Each swivel of a water cannon has a pair of bearings in a housing, and something must keep them there. Measure from the housing's mouth.

The bore is 90 mm, and the first bearing's outer ring lies 2 mm inside. The housing is 106 mm across, with six M4 threads on a 98 mm circle. A 70 mm shaft passes through and turns slowly, up to a full turn. Only the outer ring may be touched.

At the 15 bar test, water pressure on the 65 mm seal pushes the bearings outward with 5,000 N. The outer rings must be clamped without play. Spray from hoses must stay out of the bearings. Make 120 a year.

To clamp the rings, the part must touch them before it touches the housing. So a pilot of 89.92 mm reaches 2 mm into the bore, and the flange stays 0.4 mm clear of the mouth. The pilot's end is relieved inside 84 mm, so it presses on the outer ring alone.

The 5,000 N is 830 N on each M4 screw. Tightened to 2 N m, each pulls with about 2,500 N, so the rings stay clamped. As the flange stands clear, all 15,000 N of the six screws bend it. They pull 5.5 mm outside the pressing ring, and so roll the whole part with 15,000 × 5.5 / 2π = 13,100 N mm. Its section, 17.7 mm wide and 5.6 mm thick, bears this at about 140 MPa. 6061-T6 yields at 240 MPa, so it holds, turned from tube and drilled.

The bore clears the shaft by 0.3 mm all round. In it, a groove 2.5 mm wide and 1.4 mm deep holds a 70 × 2 mm O-ring. That leaves 1.7 mm for the 2 mm cord, 15% squeeze: enough against spray, with little drag.

The model, in CadQuery:

```python
"""Retainer. Its flange stands clear of the housing, so that its pilot clamps the outer rings. An O-ring in its bore keeps spray from the bearings."""

import cadquery as cq

CLEAR = {3: 3.4, 4: 4.5, 5: 5.5, 6: 6.6, 8: 9, 12: 12.5, 16: 18}
WAY_D = 70
SWIVEL_D = 106
RETAINER_CIRCLE = 98
RETAINER_T = 6
SWIVEL_BEARING = (65, 90, 13)
SWIVEL_BEARINGS = (2, 41)
RETAINER_GAP = 0.4
DUST_SEAL_AT = -RETAINER_T / 2


def groove(radius, middle, depth=2.4, width=4):
    """Corners of an outside groove, in rising z, or of an inside one if depth is negative; the default sizes suit an O-ring of 3 mm cord."""
    return [(radius, middle - width / 2), (radius - depth, middle - width / 2), (radius - depth, middle + width / 2), (radius, middle + width / 2)]


pilot, bore = SWIVEL_BEARING[1] / 2 - 0.04, WAY_D / 2 + 0.3

# Half section (radius, z)
profile = [
    (bore, -RETAINER_T),
    (SWIVEL_D / 2 - 0.3, -RETAINER_T),
    (SWIVEL_D / 2, -RETAINER_T + 0.3),
    (SWIVEL_D / 2, -RETAINER_GAP),
    (pilot, -RETAINER_GAP),
    (pilot, SWIVEL_BEARINGS[0] - 0.4),
    (pilot - 0.4, SWIVEL_BEARINGS[0]),
    (42, SWIVEL_BEARINGS[0]),
    (42, 0),
    (bore, 0),
    *groove(bore, DUST_SEAL_AT, -1.4, 2.5)[::-1],
]

screw_holes = (
    cq.Workplane("XY")
    .workplane(offset=-RETAINER_T)
    .polarArray(RETAINER_CIRCLE / 2, 0, 360, 6)
    .circle(CLEAR[4] / 2)
    .extrude(RETAINER_T)
)

retainer = (
    cq.Workplane("XZ")
    .polyline(profile)
    .close()
    .revolve(360, (0, 0), (0, 1))
    .cut(screw_holes)
)

result = retainer
```
